Two of these face each other in a 40 mm cylinder and turn the pinion between them, one rack on either side of it. The pinion has 12 teeth of module 1.5, 20 degrees, shift 0.3; they span from 5 mm below the cylinder's axis to 9 mm above it, with a 15 mm neck underneath. The stroke is 14.1 mm, plus 0.8 mm of adjustment at each end, and the end caps stand 45 mm from the pinion's axis. Each piston carries a 35.5 x 2.5 O-ring, a wear band 3.5 mm wide and, behind its teeth, a sliding guide 7.8 mm long. The air that drives the pistons apart comes in through a 4 mm hole in the cylinder's side, 12 mm from the pinion's axis and 4.5 mm below the cylinder's; when the pistons are in, the tip of one rack lies over it. Air at 8 bar pushes with 1,005 N, to and fro, for 250,000 cycles. That makes 10,000 pieces a year, and the price is tight.

Ten thousand a year and a tight price point to one A380 die casting with its teeth cast on. The die draws the way the teeth point, so the flanks are straight across and no parting line crosses them. Only the head is turned and grooved.

The head is 39.5 mm across and 11.5 mm thick, hollowed to a 4 mm web. With its inner face 17.8 mm from the pinion when in, it ends 44.2 mm out, 0.8 mm short of the cap.

Five teeth cover a quarter turn, which uses three. One tooth with the whole load sees 1,005 / (13 x 1.5 x 0.485) = 106 MPa before the notch effect, so the roots are rounded at 0.75 mm. A shroud, 6 mm thick, closes the teeth below; it passes under the pinion's teeth, 0.45 mm clear of the neck, and makes the arm 20 mm wide. Fatigue at the arm's root still needs a life test.

The part in build123d (millimetres):

```python
"""Piston. The origin is where the cylinder's axis meets the head's inner face, not on the pinion's axis; x runs toward the rack's tip, y toward the rack's side of the cylinder, and z up."""

import math
from build123d import *

LEAD_IN = 0.5
CYLINDER_D = 40
MODULE, TEETH, SHIFT, PRESSURE_ANGLE, BACKLASH = 1.5, 12, 0.3, 20, 0.1
PITCH_R, TOOTH_PITCH = MODULE * TEETH / 2, math.pi * MODULE
PISTON_X, PISTON_D, PISTON_T, PISTON_WEB, PISTON_HOLLOW_D = 17.8, 39.5, 11.5, 4, 29
PISTON_GROOVE_D = 35.6
PISTON_GROOVE_W = 3.3
PISTON_RING_X = 3.6
BAND_GROOVE_D, BAND_W, BAND_X = 37, 3.5, 8.2
RACK_W, RACK_BACK_R, RACK_TEETH, RACK_ROOT = 16, 19.4, range(-1, 4), 0.75
RACK_PARTING, RACK_DRAFT, HEAD_DRAFT = 15, 2, 1  # the die draws the way the teeth point, so their flanks are straight across
SHROUD_FROM, SHROUD_TO = 6, 12  # below the bore's axis; the shroud passes under the pinion's teeth and stiffens the arm
GUSSET_FOOT, GUSSET_FILLET, GUSSET_RELIEF, GUSSET_SUNK = 4.5, 3, 1.3, 0.7  # the round relief ahead of the first tooth spares the root behind it
RACK_POCKET_FROM, RACK_POCKET_TO, RACK_POCKET_W, RACK_POCKET_FLOOR = 1, 7, 8, 11.5  # cores the gusset, and ends before the teeth
RACK_POCKET_Z = (RACK_W / 2 - SHROUD_TO) / 2
RACK_TIP_FROM, RACK_TIP_BACK = 28.5, 17  # the tip stands back from the air feed
GUIDE_X, GUIDE_L, GUIDE_FLOOR, GUIDE_LIP, GUIDE_LIP_T = 23, 8, 18.1, 1.1, 1.2


def half_section(points, plane=Plane.XZ):
    """A polygon to revolve: (r, z) about Z, or (x, r) about X on Plane.XY."""
    with BuildSketch(plane) as section:
        Polygon(*points, align=None)
    return section.sketch


def rack():
    """The piston's arm: a gusset, shrouded teeth toward the pinion, a back that follows the bore, and a saddle in it for the guide."""
    line, slope, draft = PITCH_R + SHIFT * MODULE, math.tan(math.radians(PRESSURE_ANGLE)), math.tan(math.radians(RACK_DRAFT))
    tip, root, half = line - MODULE, line + 1.25 * MODULE, (TOOTH_PITCH / 2 - BACKLASH) / 2
    at_tip, at_root = half - MODULE * slope, half + 1.25 * MODULE * slope
    centres = [PISTON_X + k * TOOTH_PITCH for k in RACK_TEETH]
    teeth = [p for x in centres for p in ((x - at_root, root), (x - at_tip, tip), (x + at_tip, tip), (x + at_root, root))]
    end, notch = teeth[-1][0] + (RACK_PARTING - root) * draft, GUIDE_L / 2
    foot, relief = (-0.5, GUSSET_FOOT), (teeth[0][0] - GUSSET_SUNK * slope, root + GUSSET_SUNK)
    far, side = CYLINDER_D / 2, RACK_W / 2
    back = [(end, RACK_PARTING), (end - 1, RACK_TIP_BACK), (RACK_TIP_FROM + 0.5, RACK_TIP_BACK), (RACK_TIP_FROM, far),
            (GUIDE_X + notch, far), (GUIDE_X + notch, GUIDE_FLOOR), (GUIDE_X - notch, GUIDE_FLOOR), (GUIDE_X - notch, far), (-2, far)]
    leans = [(y, abs(y - RACK_PARTING) * draft) for y in (0, RACK_PARTING, far)]
    flanks = [(y, side - lean) for y, lean in leans] + [(y, lean - SHROUD_TO) for y, lean in reversed(leans)]
    shroud = [(tip, -SHROUD_FROM - (RACK_PARTING - tip) * draft), (RACK_PARTING, -SHROUD_FROM), (RACK_PARTING, -RACK_W), (tip, -RACK_W)]
    with BuildPart() as arm:
        with BuildSketch() as outline:
            Polygon((-2, 0), (foot[0], 0), foot, relief, *teeth[1:], *back, align=None)
            fillet([v for v in outline.vertices() if math.isclose(v.Y, root) and v.X < end - 1], RACK_ROOT)
            for corner, radius in ((foot, GUSSET_FILLET), (relief, GUSSET_RELIEF)):
                fillet(outline.vertices().sort_by_distance((*corner, 0))[0], radius)
        extrude(amount=RACK_W, both=True)
        extrude(half_section(shroud, Plane.YZ), amount=centres[-1], dir=(1, 0, 0))
        extrude(half_section(flanks, Plane.YZ), amount=2 * end, both=True, mode=Mode.INTERSECT)
        # Pocket in the back
        with BuildSketch(Plane((0, far, RACK_POCKET_Z), (1, 0, 0), (0, -1, 0))):
            with Locations((RACK_POCKET_FROM, 0)):
                RectangleRounded(RACK_POCKET_TO - RACK_POCKET_FROM, RACK_POCKET_W, 2, align=(Align.MIN, Align.CENTER))
        extrude(amount=far - RACK_POCKET_FLOOR, taper=4, mode=Mode.SUBTRACT)
        # Room for the guide's lips
        with Locations(*[(GUIDE_X, GUIDE_FLOOR - GUIDE_LIP - 0.3, way * (RACK_W - GUIDE_LIP_T - 0.1)) for way in (1, -1)]):
            Box(GUIDE_L + 0.6, 5, RACK_W, align=(Align.CENTER, Align.MIN, Align.CENTER), mode=Mode.SUBTRACT)
        Cylinder(RACK_BACK_R, 3 * end, rotation=(0, 90, 0), mode=Mode.INTERSECT)
    return arm.part


def piston_draft(parting=RACK_PARTING):
    """What the die's draft takes off the head's face, on both sides of its parting."""
    lean = CYLINDER_D * math.tan(math.radians(HEAD_DRAFT))
    return half_section([(0, parting), (-lean, parting + CYLINDER_D), (5, parting + CYLINDER_D), (5, parting - CYLINDER_D), (-lean, parting - CYLINDER_D)], Plane.XY)


def piston_hollow(length):
    """The recess in the head, out to so far behind its inner face."""
    r = PISTON_HOLLOW_D / 2
    return half_section([(-PISTON_WEB, 0), (-PISTON_WEB, r - 1.5), (-PISTON_WEB - 1.5, r), (-length, r + (length - PISTON_WEB - 1.5) * math.tan(math.radians(3))), (-length, 0)], Plane.XY)


r = PISTON_D / 2
with BuildPart() as piston:
    revolve(half_section([(0, 0), (0, r), (LEAD_IN - PISTON_T, r), (-PISTON_T, r - LEAD_IN), (-PISTON_T, 0)], Plane.XY), Axis.X)
    extrude(piston_draft(), amount=CYLINDER_D, both=True, mode=Mode.SUBTRACT)
    add(rack())
    revolve(piston_hollow(PISTON_T), Axis.X, mode=Mode.SUBTRACT)
    for d, width, x in ((PISTON_GROOVE_D, PISTON_GROOVE_W, PISTON_RING_X), (BAND_GROOVE_D, BAND_W + 0.2, BAND_X)):
        with BuildSketch():
            with Locations((-x, d / 2)):
                Rectangle(width, 5, align=(Align.CENTER, Align.MIN))
        revolve(axis=Axis.X, mode=Mode.SUBTRACT)

result = piston.part
```
